Needed: the floor of a small plunger drive, 1,500 a year. Datum: motor deck z = 0, centre x = 0, y back from the module's front face (mm). The module's underside is z -16.

- Front plate: lug faces at y 11.5 with a 14 gap between them; M3 threads at x ±12.5, z -11.
- Lead screw, upright at y 18: two angular contact bearings 13 x 4, back to back. 145 N in use, 450 N at the hardest stall, either way.
- Carriage: comes down to the deck, but for a recess 17 wide and 4.2 high round the screw. Its plunger arm, 9.5 wide with its back at y 7, comes down to z -9.3.
- Motor on the deck at y 84: 42 square, pilot 22, four M3 on 31 square. It must move 2.5 forward and 1 back to fit and tension the belt.
- Belt and pulleys, up to 16 wide, run below z -5.5.
- Rail post at y 40: M3 at x ±12.5, 2 mm dowels at x ±6, standing out 2.
- Rail and slider, 20 wide, y 27 to 37, dip to z -2.5.
- Cover: inner faces at y 113 and x ±21.5; M2.5 from behind, x ±10, z -4. Circuit boards, against flanks at x -17.5 and 16.5: M3 at y 54.5, z -4.
- Tie post for the motor's lead, on the deck at x 2.2, y 57: M3, screwed on from below.

The screw's bearings decide how this plate is made. Both seats are cut in one set-up, from above and below a 1.5 ledge, so they share an axis; the ledge takes thrust both ways. A 16 mm boss rises 3.5 above the deck to hold the upper bearing, and fits inside the carriage's recess.

The material is 6061-T6, milled and anodised. From below, a way 17 wide is cut up to z -5 for the belt. It opens into a bay under the motor that leaves a deck 3.5 thick.

The motor's screw holes and pilot hole are slots with 3.5 of travel, 2.5 forward and 1 back. The post's dowel holes are blind, as the belt runs beneath them. A well 3 deep clears the rail and slider at the bottom of the stroke.

A tongue 13.97 wide locates the plate between the front plate's lugs.

The part in FreeCAD (millimetres):

```python
"""Base plate. In the pump's x and y; z = 0 is the deck that the motor stands on."""

import math
import FreeCAD as App
import Part
from FreeCAD import Vector

WIDTH = 45
DEPTH = 114
SHEET = 1
LEAD_IN, MOUTH = 0.3, 0.25  # chamfers at bores, spigots and shaft ends; at tapped holes
SLIP = 0.03
RING_PRESS = 0.01
CLEAR = {2: 2.4, 2.5: 2.9, 3: 3.4}
TAP_DRILL = {2: 1.6, 2.5: 2.05, 3: 2.5, 4: 3.3}
DRILL_POINT, REAM_STOCK, REAM_ROOM = 140, 0.2, 0.6
COVER_TAP = (2.5, 5, 6)
BASE_BOARD_TAP = (3, 5.2, 6)
COVER_MOUTH = 0.6  # takes what stands out of the cover of a countersunk head
DOWEL_SOCKET = 2.2
EAR_Y = 11.5
LUG_X = 7
MOTOR_HOLES = 31
PILOT_D = 22
SCREW_Y = 18
MOTOR_Y = 84
B719_D = 13
LEDGE_D, LEDGE_T, UPPER_BEARING_Z = 11.2, 1.5, 16
LEDGE_Z = UPPER_BEARING_Z - LEDGE_T
SLIDER_H = 10
SLIDER_Y = 27
GUIDE_Y = SLIDER_Y + SLIDER_H
POST_W = 22
POST_T = 6
FOOT_SCREW_X = 12.5
FOOT_PIN_X = 6
FOOT_SCREW_Y = GUIDE_Y + POST_T / 2
WELL_Z, WELL_ROOM = 13, 0.5  # the slider dips into the base
BASE_TOP, DECK_Z, ROOF_Z, BEAM_Z, BASE_FOOT_Z, BOSS_TOP, BOSS_D = 16, 12.5, 11, 8, 1, 19.5, 16
BLOCK_Y, TONGUE_Y, TONGUE_R = 19.5, 7.5, 1.6
BEAM_END_Y, WIDE_Y, WIDE_X, FOOT_Y, BASE_R, BELT_WAY = 60, 63.5, 21.3, 107, 3.2, 17
BASE_SCREW_X, BASE_SCREW_Z = 12.5, 5
REAR_SCREW_X, REAR_SCREW_Z = 10, 12
SLACKEN, TIGHTEN, PILOT_SLOT = 2.5, 1, PILOT_D + 0.1  # the motor slides forward to slacken the belt, and back to tighten it
CAP_BORE_D, CAP_BORE_H = 6, 3.3  # counterbore for an M3 cap screw
PIN_D = 2
CONTROLLER_X = 16.5
DRIVER_X = -17.5
BOARD_ON_BASE = (54.5, 12)
TIE_POST_AT = (2.2, 57)
SIDES = (-1, 1)
MOTOR_CORNERS = [(a * MOTOR_HOLES / 2, b * MOTOR_HOLES / 2) for a in SIDES for b in SIDES]


def facing(point, way):
    """A place at point whose z points along way."""
    return App.Placement(Vector(*point), App.Rotation(Vector(0, 0, 1), Vector(*way))).toMatrix()


def turned(profile):
    """A solid of revolution about z through (radius, z) points."""
    points = [Vector(r, 0, z) for r, z in profile]
    face = Part.Face(Part.makePolygon(points + points[:1]))
    return face.revolve(Vector(0, 0, 0), Vector(0, 0, 1), 360)


def drill_point(d):
    return d / 2 / math.tan(math.radians(DRILL_POINT / 2))


def drilled(d, depth, mouth=MOUTH):
    """What a drill takes away, from z = 0 down."""
    return turned([(0, 0), (d / 2 + mouth, 0), *([(d / 2, -mouth)] if mouth else []), (d / 2, -depth), (0, -depth - drill_point(d))])


def stepped(d, length, core, depth, mouth):
    """A hole of diameter d, tapped or reamed over length in a drilled hole of diameter core."""
    return turned([(0, 0), (d / 2 + mouth, 0), *([(d / 2, -mouth)] if mouth else []), (d / 2, -length), (core / 2, -length), (core / 2, -depth), (0, -depth - drill_point(core))])


def tapped(m, length, depth, mouth=MOUTH):
    return stepped(m, length, TAP_DRILL[m], depth, mouth)


def reamed(d, length):
    return stepped(d, length, round(d - REAM_STOCK, 1), length + REAM_ROOM, LEAD_IN)


def rounded_polygon(corners):
    """A face through (x, y, radius) corners, all of them square."""
    bends = []
    for i, (x, y, radius) in enumerate(corners):
        corner = Vector(x, y, 0)
        before = (Vector(*corners[i - 1][:2], 0) - corner).normalize()
        after = (Vector(*corners[(i + 1) % len(corners)][:2], 0) - corner).normalize()
        middle = corner + (before + after) * (radius * (1 - math.sqrt(0.5)))
        bends.append((corner + before * radius, middle, corner + after * radius))
    edges = []
    for i, (start, middle, end) in enumerate(bends):
        edges.append(Part.LineSegment(bends[i - 1][2], start).toShape())
        if corners[i][2]:
            edges.append(Part.Arc(start, middle, end).toShape())
    return Part.Face(Part.Wire(edges))


def mirrored(corners):
    """The right half of an outline, completed by its left half."""
    return [*corners, *[(-x, y, r) for x, y, r in reversed(corners)]]


def tongue_corners(s):
    half = s * (LUG_X - SLIP / 2)
    return [(half, TONGUE_Y, 1), (half, EAR_Y, TONGUE_R)]


def base_outline():
    right = [*tongue_corners(1), (CONTROLLER_X, EAR_Y, 1), (CONTROLLER_X, WIDE_Y, BASE_R), (WIDE_X, WIDE_Y, 0.5), (WIDE_X, DEPTH - SHEET, BASE_R)]
    left = [*tongue_corners(-1), (DRIVER_X, EAR_Y, 1), (DRIVER_X, WIDE_Y, BASE_R), (-WIDE_X, WIDE_Y, 0.5), (-WIDE_X, DEPTH - SHEET, BASE_R)]
    return rounded_polygon([*right, *reversed(left)])


def belt_way_outline():
    """The room under the deck for belt, pulleys and the motor's screws, behind its round end."""
    half = BELT_WAY / 2
    return rounded_polygon(mirrored([(half, SCREW_Y, 0), (half, BEAM_END_Y, 2), (WIDTH, BEAM_END_Y, 0), (WIDTH, FOOT_Y, 0)]))


def motor_bay_outline():
    """The deeper part of that room, under the motor."""
    return rounded_polygon(mirrored([(WIDTH, BEAM_END_Y, 0), (WIDTH, FOOT_Y, 0)]))


def bearing_seats_profile():
    """From above and from below to the ledge; z = 0 is the deck."""
    seat, ledge, e = (B719_D - RING_PRESS) / 2, LEDGE_D / 2, LEAD_IN
    profile = [(0, ROOF_Z), (seat + e, ROOF_Z), (seat, ROOF_Z + e), (seat, LEDGE_Z), (ledge, LEDGE_Z), (ledge, UPPER_BEARING_Z), (seat, UPPER_BEARING_Z), (seat, BOSS_TOP - e), (seat + e, BOSS_TOP), (0, BOSS_TOP)]
    return [(r, z - BASE_TOP) for r, z in profile]


def slider_way_outline(rear):
    """The well that slider and rail dip into, back to y = rear."""
    return rounded_polygon(mirrored([(POST_W / 2, SLIDER_Y - WELL_ROOM, TONGUE_R), (POST_W / 2, rear, TONGUE_R)]))


def motor_slot(width):
    """About the place of a motor screw or of the pilot, with the belt as drawn."""
    r = width / 2
    a, b = Vector(r, TIGHTEN, 0), Vector(-r, TIGHTEN, 0)
    c, d = Vector(-r, -SLACKEN, 0), Vector(r, -SLACKEN, 0)
    edges = [
        Part.Arc(a, Vector(0, TIGHTEN + r, 0), b),
        Part.LineSegment(b, c),
        Part.Arc(c, Vector(0, -SLACKEN - r, 0), d),
        Part.LineSegment(d, a),
    ]
    return Part.Face(Part.Wire([e.toShape() for e in edges]))


base = base_outline().extrude(Vector(0, 0, BASE_FOOT_Z - BASE_TOP))
base = base.cut(Part.makeBox(WIDTH, DEPTH, BEAM_Z, Vector(-WIDTH / 2, BLOCK_Y, -BASE_TOP)))

belt_way = belt_way_outline().translated(Vector(0, 0, ROOF_Z - BASE_TOP))
base = base.cut(belt_way.extrude(Vector(0, 0, -ROOF_Z)))
round_end = Part.makeCylinder(BELT_WAY / 2, ROOF_Z, Vector(0, SCREW_Y, -BASE_TOP), Vector(0, 0, 1), 180)
base = base.cut(round_end.rotated(Vector(0, SCREW_Y, 0), Vector(0, 0, 1), 180))

motor_bay = motor_bay_outline().translated(Vector(0, 0, DECK_Z - BASE_TOP))
base = base.cut(motor_bay.extrude(Vector(0, 0, -DECK_Z)))
base = base.cut(slider_way_outline(GUIDE_Y + WELL_ROOM).extrude(Vector(0, 0, WELL_Z - BASE_TOP)))

base = base.fuse(Part.makeCylinder(BOSS_D / 2, BOSS_TOP - BASE_TOP, Vector(0, SCREW_Y, 0)))
base = base.cut(turned(bearing_seats_profile()).translated(Vector(0, SCREW_Y, 0)))
base = base.cut(Part.makeCylinder(CLEAR[3] / 2, 2 * BASE_TOP, Vector(*TIE_POST_AT, -BASE_TOP)))

slots = [motor_slot(PILOT_SLOT).translated(Vector(0, MOTOR_Y, 0))]
slots += [motor_slot(CLEAR[3]).translated(Vector(x, MOTOR_Y + y, 0)) for x, y in MOTOR_CORNERS]
for slot in slots:
    base = base.cut(slot.extrude(Vector(0, 0, DECK_Z - BASE_TOP)))

for s, flank in zip(SIDES, (DRIVER_X, CONTROLLER_X)):
    # blind, as the belt runs under the post's dowels
    base = base.cut(reamed(PIN_D + SLIP, DOWEL_SOCKET).translated(Vector(s * FOOT_PIN_X, FOOT_SCREW_Y, 0)))

    foot_screw = Vector(s * FOOT_SCREW_X, FOOT_SCREW_Y, BEAM_Z - BASE_TOP)
    base = base.cut(Part.makeCylinder(CAP_BORE_D / 2, CAP_BORE_H, foot_screw))
    base = base.cut(Part.makeCylinder(CLEAR[3] / 2, BASE_TOP, foot_screw))

    place = facing((s * BASE_SCREW_X, EAR_Y, BASE_SCREW_Z - BASE_TOP), (0, -1, 0))
    base = base.cut(drilled(CLEAR[3], BLOCK_Y - EAR_Y, 0).transformed(place))

    place = facing((flank, BOARD_ON_BASE[0], BOARD_ON_BASE[1] - BASE_TOP), (s, 0, 0))
    base = base.cut(tapped(*BASE_BOARD_TAP).transformed(place))

    place = facing((s * REAR_SCREW_X, DEPTH - SHEET, REAR_SCREW_Z - BASE_TOP), (0, 1, 0))
    base = base.cut(tapped(*COVER_TAP, COVER_MOUTH).transformed(place))

result = base.removeSplitter()
Part.show(result)
```
